A bench turntable tilts between two uprights. This is the right upright, which also carries the tilt gearing. 1,000 a year.

Positions are (rearward, height) in mm, from the tilt axis's plane and the bench.

- Stands on a 41.3 mm square foot, top at height 41.3.
- Trunnion housing: 40 mm spigot at (0, 305), four M6 on a 56 mm circle.
- Two worm bearing blocks on the inner face: 6 mm dowels at (-40, 214.7) and (45.5, 214.7), each with M6 screws 13 mm above and below. Their feet are 20 mm deep, from -53 to -33 and from 38.5 to 58.5 rearward; the worm's axis lies 28 mm inside the face.
- Stop pin: M8 at (0, 254).
- Tie rods: M8 at (-31, 79) and (76, 79).
- Earth lead: M4 near (75, 192).
- A gear turns 13 mm inside the inner face; a handwheel rim begins 119 mm rearward.
- Loads: 1.1 kN at the housing, 820 N fore and aft at the worm, and knocks from the side.
- Workshop air and spatter.

The plate closes the force loop between worm and trunnion, so their relative position matters most. In its own plane it is hardly loaded: 820 N over 90 mm is 74 N m, about 4 MPa across the 155 mm width. Sideways knocks decide the section.

I choose 4.76 mm S235, laser cut, with both upright edges bent outward to 19.5 mm. That gives about 15,000 mm⁴ against sideways bending, where a flat 8 mm plate has 6,600 and weighs more. Bending outward keeps the inner face clear of the gear, and flat from -45.5 to 90.5 mm. That seats the rear block fully, but only 12.5 mm of the front block's 20. It is enough: even all 820 N, 28 mm off the face, tips that block with 23 N m, and its two screws, 5.5 mm from the edge of the flat, take 2.1 kN each, well under an M6's preload of about 9 kN.

The rear edge ends at 100 mm, 19 mm short of the handwheel rim. The front top corner is rounded to 50 mm.

The housing's 40 mm seat and the two reamed dowel holes are finished in one set-up after bending, because they set the gear mesh. The front block's two screw holes are drilled then too: their edges lie 2.2 mm from the bend, which would pull them oval. Screw holes have clearance, except the tapped M4 for the earth lead. Outline edges are broken by 0.3 mm.

The model, in CadQuery:

```python
"""Right plate."""

from math import asin, cos, pi, sqrt
import cadquery as cq

FINE_EDGE = 0.3
PLATE = 4.76
CLEAR = {3: 3.4, 4: 4.5, 5: 5.5, 6: 6.6, 8: 9}  # clearance holes
AXIS_Z = 305
FOOT_TUBE = 41.275
SIDE_FRONT = -55
SIDE_REAR = 100
SIDE_TOP = 343
FLANGE, FLANGE_TOP, FLANGE_CORNER, BEND_RELIEF = 19.5, 293, 9, 2.5
TIE_Z = 79
TIE_YS = (-31, 76)
HOUSING_BOSS = 40
HOUSING_PCD = 56
DOWEL = 6
WORM_MODULE = 2.5
WORM_PITCH_D = 30
SECTOR_TEETH = 60
LEAD_ANGLE = asin(WORM_MODULE / WORM_PITCH_D)
WORM_LEAD = pi * WORM_MODULE / cos(LEAD_ANGLE)
SECTOR_PITCH_R = SECTOR_TEETH * WORM_LEAD / (2 * pi)
STOP_R = 51
THRUST_T = 2
NEEDLE_T = 2
RACE_T = 2.75
BLOCK_Y = 33
BLOCK_SCREW = (13, 7)
BLOCK_YS = {-1: BLOCK_Y, 1: BLOCK_Y - THRUST_T + NEEDLE_T + 2 * RACE_T}
WORM_Z = AXIS_Z - SECTOR_PITCH_R - WORM_PITCH_D / 2
SIDES = (-1, 1)

BLOCK_DOWELS = [(s * (BLOCK_YS[s] + BLOCK_SCREW[1]), WORM_Z) for s in SIDES]
BLOCK_SCREWS = [(y, z + v * BLOCK_SCREW[0]) for y, z in BLOCK_DOWELS for v in SIDES]
FRAME_BOND = (75, 192)  # x and y of the earth screw
FRAME_BOND_THREAD = 4


def flange(y, out, top):
    """A right-angle bend of inside radius PLATE and the flange that stands on it."""
    inner, outer = PLATE, 2 * PLATE
    c = sqrt(0.5)
    return (
        cq.Workplane("XZ", origin=(y, FOOT_TUBE, 0))
        .moveTo(0, 0)
        .threePointArc((out * outer * c, outer - outer * c), (out * outer, outer))
        .lineTo(out * outer, FLANGE)
        .lineTo(out * inner, FLANGE)
        .lineTo(out * inner, outer)
        .threePointArc((out * inner * c, outer - inner * c), (0, PLATE))
        .close()
        .extrude(-(top - FOOT_TUBE))
        .edges("|X and >Y")
        .fillet(FLANGE_CORNER)
    )


# Lies with its inner face on z = 0 and its flanges up
front, rear = SIDE_FRONT + 2 * PLATE, SIDE_REAR - 2 * PLATE
crown = SIDE_TOP - FLANGE_TOP
crown_x = front + BEND_RELIEF + crown

plate = (
    cq.Workplane("XY")
    .moveTo(front + BEND_RELIEF, FLANGE_TOP)
    .threePointArc(
        (crown_x - crown * sqrt(0.5), FLANGE_TOP + crown * sqrt(0.5)),
        (crown_x, SIDE_TOP),
    )
    .lineTo(rear, SIDE_TOP)
    .lineTo(rear, FOOT_TUBE)
    .lineTo(front, FOOT_TUBE)
    .lineTo(front, FLANGE_TOP)
    .close()
    .pushPoints([(y, TIE_Z) for y in TIE_YS])
    .circle(CLEAR[8] / 2)
    .pushPoints(BLOCK_SCREWS)
    .circle(CLEAR[6] / 2)
    .pushPoints(BLOCK_DOWELS)
    .circle(DOWEL / 2)
    .pushPoints([(0, AXIS_Z - STOP_R)])
    .circle(CLEAR[8] / 2)
    .pushPoints([FRAME_BOND])
    .circle(FRAME_BOND_THREAD / 2)
    .pushPoints([(0, AXIS_Z)])
    .circle(HOUSING_BOSS / 2)
    .pushPoints(
        [
            (HOUSING_PCD / 2, AXIS_Z),
            (0, AXIS_Z + HOUSING_PCD / 2),
            (-HOUSING_PCD / 2, AXIS_Z),
            (0, AXIS_Z - HOUSING_PCD / 2),
        ]
    )
    .circle(CLEAR[6] / 2)
    .extrude(PLATE)
    .union(flange(front, -1, FLANGE_TOP))
    .union(flange(rear, 1, SIDE_TOP))
)

# Break the sheet's outer edges, but not the holes or the edges across its thickness
result = (
    plate.edges("(not |Y) or >Z")
    .filter(lambda e: not e.IsClosed() and abs(e.Length() - PLATE) > 0.01)
    .chamfer(FINE_EDGE)
)
```
